This is the fixed ring of a four-point ball bearing that carries 338 kN axial or 135 kN radial load. From its seat upward: it enters a 219 mm pilot 3 mm deep; thirty 20 mm balls run at 24 mm on a 222 mm circle, inside an outer ring of 225 mm bore; a snap-on lip seal needs a step of 204 mm at 38 mm, with a groove 202.4 mm across and 4 mm wide at its foot; and cables pass a 125 mm opening. On a 175 mm circle it takes M16 bolts from below at every 22.5 degrees except 270, four M8 screws from above, evenly from 33.75 on, and an 8 mm dowel at 78.75, while at 270 a radial plug, 22 mm with a 25 mm head that stops at 92.5 mm radius, closes the balls' way in, held by an 8 mm cross pin; 3,000 a year, greased from the bore.

The ring is bearing race and nut for the mounting bolts at once, so it needs a steel that hardens locally and stays tough elsewhere. It is forged in 42CrMo4, turned and drilled; only the raceway is induction hardened, then ground.

The raceway is a gothic arch of 10.4 mm radius that touches each ball at 45 degrees, so one row takes load both ways. The M16 threads run through the full 44 mm of height, with 5.4 mm of steel between them and the bottom of the raceway.

The M8 heads sink 27 mm deep, which lets 30 mm screws reach the floor below. The loading hole is 25 mm wide as far as the plug's stop and 22 mm beyond it, with a 14 degree ramp between, so that the plug's O-ring passes the pin's hole untouched. The bore is 145 mm, and a 4 mm way leads grease from a nipple there to the balls.

The part in OpenSCAD (millimetres):

```openscad
// Inner ring. Its seat is at z = 25: z counts from the mounting face under the housing's floor.

$fn = 96;
RING_FN = 240;
eps = 0.01;

PILOT_FIT = 0.16;
LEAD_IN = 1;
EDGE = 0.5;
RETAINER_CLEARANCE = 9;
RETAINER_COUNTERBORE = 14;
DRILL_POINT = 118;
PIN_SEAT = 7.98;
PIN_LENGTH = 40;
// the mating hole, its lead-in, and the vent behind a pin
PIN_SLIP = 8.1;
PIN_SINK = 9;
DRIFT_D = 5;
RACE_D = 222;
BALL_D = 20;
RACE_Z = 49;
// gothic arch
GROOVE_R = 10.4;
BALL_PLAY = 0.02;
CONTACT_ANGLE = 45;
RING_GAP = 3;
BORE_D = 145;
INNER_BOTTOM = 25;
INNER_TOP = 69;
INNER_D = RACE_D - RING_GAP;
STEP_D = 204;
STEP_Z = 63;
SEAL_GROOVE_D = 202.4;
SEAL_GROOVE_W = 4;
BOLT = 16;
BOLTS = 16;
BASE_CIRCLE = 175;
BOLT_PITCH = 360 / BOLTS;
BOLT_SINK = 17.6;
PLUG_D = 22;
PLUG_ANGLE = 270;
PLUG_HEAD_D = 25;
PLUG_STOP = 92.5;
PLUG_RAMP = 2.4;
PLUG_RAMP_ANGLE = 14;
BASE_ANGLES = [for (k = [0 : BOLTS - 1]) if (k * BOLT_PITCH != PLUG_ANGLE) k * BOLT_PITCH];
RETAINER_ANGLES = [for (k = [0 : 3]) 1.5 * BOLT_PITCH + 90 * k];
RETAINER_Z = 42;
BORE_NIPPLE_ANGLE = 2.5 * BOLT_PITCH;
BASE_DOWEL_ANGLE = 3.5 * BOLT_PITCH;
BASE_DOWEL_HOLE = 22;
GREASE_D = 4;
NIPPLE_D = 8;
NIPPLE_CORE = 7;
NIPPLE_TAPPED = 8;
NIPPLE_DRILLED = 10;


module polar(r, angle, z = 0) {
    rotate([0, 0, angle]) translate([r, 0, z]) children();
}

// A flat-bottomed hole down from z = 0.
module bore(d, depth) {
    translate([0, 0, -depth]) cylinder(h = depth + eps, d = d);
}

// A 90 degree countersink, d wide at z = 0.
module countersink(d) {
    translate([0, 0, -d / 2]) cylinder(h = d / 2 + eps, r1 = 0, r2 = d / 2 + eps);
}

// A blind hole down from z = 0 with its drill point.
module drilled(d, depth) {
    rotate_extrude()
        polygon([[0, eps], [d / 2, eps], [d / 2, -depth],
                 [0, -depth - d / 2 / tan(DRILL_POINT / 2)]]);
}

// A tapped hole has its core below the thread.
module nipple_hole() {
    drilled(NIPPLE_CORE, NIPPLE_DRILLED);
    bore(NIPPLE_D, NIPPLE_TAPPED);
}

ARCH = GROOVE_R - BALL_D / 2 - BALL_PLAY;  // how far each flank's centre lies from the ball's

// Section of the ball track: four arcs that touch the ball at the contact angle.
module raceway() {
    translate([RACE_D / 2, RACE_Z])
        intersection_for(a = [CONTACT_ANGLE, 180 - CONTACT_ANGLE, 180 + CONTACT_ANGLE, 360 - CONTACT_ANGLE])
            translate([ARCH * cos(a), ARCH * sin(a)]) circle(r = GROOVE_R);
}

module inner_ring_section() {
    bore = BORE_D / 2;
    outside = (INNER_D - PILOT_FIT) / 2;
    step = STEP_D / 2;
    difference() {
        polygon([
            [bore + LEAD_IN, INNER_BOTTOM], [outside - EDGE, INNER_BOTTOM],
            [outside, INNER_BOTTOM + EDGE], [outside, STEP_Z - EDGE],
            [outside - EDGE, STEP_Z], [step, STEP_Z],
            [step, INNER_TOP - EDGE], [step - EDGE, INNER_TOP],
            [bore + LEAD_IN, INNER_TOP], [bore, INNER_TOP - LEAD_IN],
            [bore, INNER_BOTTOM + LEAD_IN]
        ]);
        raceway();
        translate([SEAL_GROOVE_D / 2, STEP_Z])
            square([(INNER_D - SEAL_GROOVE_D) / 2, SEAL_GROOVE_W]);
    }
}

// loading hole: wide as far as the plug's stop, so that the O-ring passes the pin's hole untouched
module loading_hole() {
    head = PLUG_HEAD_D / 2;
    ramp = PLUG_RAMP * tan(PLUG_RAMP_ANGLE);
    rotate_extrude()
        polygon([
            [0, 0], [head, 0], [head, PLUG_STOP],
            [PLUG_D / 2 + ramp, PLUG_STOP], [PLUG_D / 2, PLUG_STOP + PLUG_RAMP],
            [PLUG_D / 2, RACE_D], [0, RACE_D]
        ]);
}

THROUGH = INNER_TOP - INNER_BOTTOM + eps;

difference() {
    rotate_extrude($fn = RING_FN) inner_ring_section();

    for (a = BASE_ANGLES)
        polar(BASE_CIRCLE / 2, a, INNER_TOP) {
            bore(BOLT, THROUGH);
            countersink(BOLT_SINK);
        }

    for (a = RETAINER_ANGLES)
        polar(BASE_CIRCLE / 2, a, INNER_TOP) {
            bore(RETAINER_CLEARANCE, THROUGH);
            bore(RETAINER_COUNTERBORE, INNER_TOP - RETAINER_Z);
        }

    polar(BASE_CIRCLE / 2, BASE_DOWEL_ANGLE, INNER_BOTTOM) rotate([180, 0, 0]) {
        drilled(PIN_SLIP, BASE_DOWEL_HOLE);
        countersink(PIN_SINK);
    }

    polar(0, PLUG_ANGLE, RACE_Z) rotate([0, 90, 0]) loading_hole();

    polar(BASE_CIRCLE / 2, PLUG_ANGLE, INNER_TOP) {
        bore(PIN_SEAT, PIN_LENGTH);
        countersink(PIN_SINK);
        bore(DRIFT_D, THROUGH);
    }

    // grease way to the raceway
    polar(BORE_D / 2 - EDGE, BORE_NIPPLE_ANGLE, RACE_Z) rotate([0, -90, 0]) {
        nipple_hole();
        bore(GREASE_D, (RACE_D - BORE_D) / 2);
    }
}
```
